- Two angular-contact ball bearings, 15 x 32 x 9 mm, stand back to back on a gear shaft. This piece keeps their outer rings apart.
- Both outer rings sit in one bore of 32 mm, and a threaded ring clamps them endwise.
- Between the inner rings sits another spacer, 21 mm across and 3.98 mm long. It turns with the shaft.
- When the inner rings are drawn together, they must close a gap of 0.02 mm. That gap is the preload.
- Thrust from the gear: about 6 kN at peak.
- Lubricated gear case. 5,000 a year.

The length is what counts: 3.98 + 0.02 = 4.00 mm. An error of a hundredth would change the preload by half, so both faces are ground parallel after turning.

The outside is 31.9 mm, which lets the ring slide down the 32 mm bore without jamming. The bore is 27 mm. That leaves 3 mm round the turning spacer for lubricant, and, less the chamfers, still gives a land 1.85 mm wide against the outer rings.

The land's area is 171 mm², so 6 kN presses with 35 MPa. Strength asks for nothing special, and C45 turns and grinds well. Small chamfers of 0.3 mm keep burrs off the bearing faces.

CAD program (CadQuery, mm):

```python
"""Short outer spacer."""

import cadquery as cq

SHORT_SPACER = 4
PINION_SEAT = 32

d, bore = PINION_SEAT - 0.1, 27
edge = 0.3

result = (
    cq.Workplane("XY")
    .circle(d / 2)
    .circle(bore / 2)
    .extrude(SHORT_SPACER)
    .faces("<Z or >Z")
    .edges()
    .chamfer(edge)
)
```
